On the front axle of a child's balance bike a spacer fills the gap between each wheel bearing and the plywood fork leg.

- Gap: 9 mm, from the bearing's inner ring to the leg.
- Bearing 608: 8 mm bore; the inner ring is 12.5 mm across. The outer ring and the seal must not be touched.
- Axle: M8 bolt, tightened to 2.5 Nm, about 1.6 kN of clamping force. The leg has an 8.2 mm hole. Its face is 25 mm wide, with edges rounded to 3 mm, so 19 mm of it is flat.
- The wood must not be crushed, or the clamping goes slack.
- A thin dust disc is pressed on from the bearing's side. It takes up the room from 1 to 6.5 mm from the ring, and its bore is made to suit.
- Wet, muddy use. 40,000 a year.

One end must be small for the bearing, the other large for the wood. A plain 12 mm tube would press on the leg at 1,600/60 = 27 MPa and sink in. A foot 22 mm across reaches about 1.5 mm over the leg's rounded edges on either side, but still bears on some 290 mm², which brings that down to 1,600/290 = 5.5.

The bearing end is a 12 mm spigot, which stays inside the 12.5 mm ring. It is 6.5 mm long to carry the dust disc, and the foot takes the remaining 2.5 mm.

The stepped shape would waste bar if it were turned, so it is die cast in zinc and tumbled. It does not rust, and it does not creep under the bolt as a plastic would. Casting asks for draft: the spigot widens by 1.2 degrees a side toward the foot, which also tightens the disc as it is pushed on. The bore opens from 8.2 mm at the bearing to 9 at the leg.

CAD program (FreeCAD, mm):

```python
"""Front spacer."""

from math import radians, tan
import FreeCAD as App
import Part
from FreeCAD import Vector

M8_HOLE = 8.2
FORK_GAP = 78
HUB_L = 60
SPIGOT_D, SPIGOT_L, FOOT_D, FOOT_T, SPACER_DRAFT, SPACER_TAPER = 12, 6.5, 22, 2.5, 1.2, 2.5


def spigot(z):
    """The radius of a spacer's tapered spigot."""
    return SPIGOT_D / 2 + z * tan(radians(SPACER_DRAFT))


length = (FORK_GAP - HUB_L) / 2

foot, lean = length - FOOT_T, tan(radians(SPACER_DRAFT))
profile = Part.makePolygon([
    Vector(M8_HOLE / 2, 0, 0),
    Vector(spigot(0), 0, 0),
    Vector(spigot(SPIGOT_L), 0, foot),
    Vector(FOOT_D / 2, 0, foot),
    Vector(FOOT_D / 2 - FOOT_T * lean, 0, length),
    Vector(M8_HOLE / 2 + length * tan(radians(SPACER_TAPER)), 0, length),
    Vector(M8_HOLE / 2, 0, 0),
])
spacer = Part.Face(profile).revolve(Vector(0, 0, 0), Vector(0, 0, 1), 360)

# the corner between spigot and foot
corner = [
    e for e in spacer.Edges
    if isinstance(e.Curve, Part.Circle) and abs(e.Curve.Radius - spigot(SPIGOT_L)) < 1e-4
]
spacer = spacer.makeFillet(0.4, corner)

result = spacer
Part.show(result)
```
